This is the right-hand side cover of a mobile robot's base; 200 a year, no costly tool. Sizes run from the robot's centre line, the wheel axle and the floor.
- It closes the side from 144 mm ahead of the axle round to the rear cover, whose edge is 115.5 mm from the centre line. That cover's back is 240 mm behind the axle, curved to a radius of 1,200 mm; the surfaces must run on.
- Ahead, a fixed cheek begins at 145 mm. Its shoulder starts 196 mm up and has come in 12 mm at 222 mm, the top edge. Match it.
- Below, a skirt ends at 37 mm. Up to a height of 130 mm a sliding bumper lies ahead, and comes back to 146 mm from the axle.
- Steel tabs with M4 threads stand 119 mm ahead of and behind the axle, 54 and 178 mm up, their outer faces 222 mm out.
- The tyre's side is 205 mm out.
- The robot may be 500 mm wide.
- Luggage trolleys bump it, and it is wiped daily.

An injection tool for this cover is out of reach at 200 a year. I thermoform it from 3 mm ABS, trim and drill it, and paint it. ABS takes knocks from trolleys without denting.

The inside lies on the tabs at 222 mm, so the outside is at 225, and 17 mm stay free beside the tyre. From the front edge to 128 mm behind the axle the wall is flat, so all four screws sit on flat ground. From there a 105 mm corner leads into the curved back, and the shell ends 1 mm short of the rear cover. The same 1 mm gap runs along the skirt and the cheek, which hides small errors in trimming.

Along the top, the shoulder that matches the cheek also stiffens an edge that nothing else holds. The corner does the same for the rear end. The 4.5 mm holes leave the M4 screws some play for lining up the gaps.

The part in CadQuery (millimetres):

```python
"""Right shell."""

import math
import cadquery as cq

WALL = 3
GAP = 1
BASE = dict(side=225, front=245, back=240, r_front=95, r_back=105, bow_front=1800, bow_back=1200)
BASE_Z0 = 38
BASE_Z1 = 222
SHOULDER = [(196, 0), (203, 2), (210, 7), (216, 10), (222, 12), (232, 14)]  # height, and how far the sides have come in
COVER_W, SIDE_END = 231, 144
SIDE_SCREW_Y, SIDE_SCREW_Z = 119, (54, 178)
CLEAR = {3: 3.4, 4: 4.5, 5: 5.5, 6: 6.6, 8: 9}  # clearance holes; tapped holes are drawn at the thread's size
SIDES = (-1, 1)


def room(x=(-999, 999), y=(-999, 999), z=(-999, 1999)):
    """The box between these limits."""
    return cq.Workplane("XY", origin=(x[0], y[0], z[0])).box(x[1] - x[0], y[1] - y[0], z[1] - z[0], centered=False)


def plan(outline, z, inset=0.0, narrow=0.0):
    """A rounded square with bowed ends, set in by inset all round and by narrow more at the sides."""
    reach, halves = outline["side"] - inset - narrow, []
    for way, end in ((1, "front"), (-1, "back")):
        r, bow, crown = outline["r_" + end] - inset, outline["bow_" + end] - inset, outline[end] - inset
        across = reach - r
        rise = math.sqrt((bow - r) ** 2 - across**2)
        centre_y = crown - bow + rise
        turn = math.atan2(rise, across)
        corner = [(across + r * math.cos(a), way * (centre_y + r * math.sin(a))) for a in (0, turn / 2, turn)]
        halves.append(corner + [(0, way * crown)])
    (f_start, f_corner, f_end, f_crown), (b_start, b_corner, b_end, b_crown) = halves

    def left(p):
        return (-p[0], p[1])

    return (
        cq.Workplane("XY", origin=(0, 0, z))
        .moveTo(*f_end)
        .threePointArc(f_crown, left(f_end))
        .threePointArc(left(f_corner), left(f_start))
        .lineTo(*left(b_start))
        .threePointArc(left(b_corner), left(b_end))
        .threePointArc(b_crown, b_end)
        .threePointArc(b_corner, b_start)
        .lineTo(*f_start)
        .threePointArc(f_corner, f_end)
        .close()
    )


def base_body(wall):
    slopes = [0] + [(c[1] - a[1]) / (c[0] - a[0]) for a, c in zip(SHOULDER, SHOULDER[2:])] + [0.2]
    z0 = BASE_Z0 - 12
    sections = [
        plan(BASE, z, wall, narrow + wall * (math.hypot(1, slope) - 1)).val()
        for (z, narrow), slope in zip(SHOULDER, slopes)
    ]
    shoulder = cq.Workplane(obj=cq.Solid.makeLoft(sections, False))
    return plan(BASE, z0, wall).extrude(SHOULDER[0][0] - z0).union(shoulder)


def shell(body, within):
    """The wall of a body, trimmed to a box."""
    return body(0).intersect(within).cut(body(WALL))


screw_holes = (
    cq.Workplane("YZ")
    .pushPoints([(k * SIDE_SCREW_Y, z) for k in SIDES for z in SIDE_SCREW_Z])
    .circle(CLEAR[4] / 2)
    .extrude(999)
)

side = shell(base_body, room((COVER_W / 2 + GAP, 999), (-999, SIDE_END), (BASE_Z0, BASE_Z1))).cut(screw_holes)

result = side
```
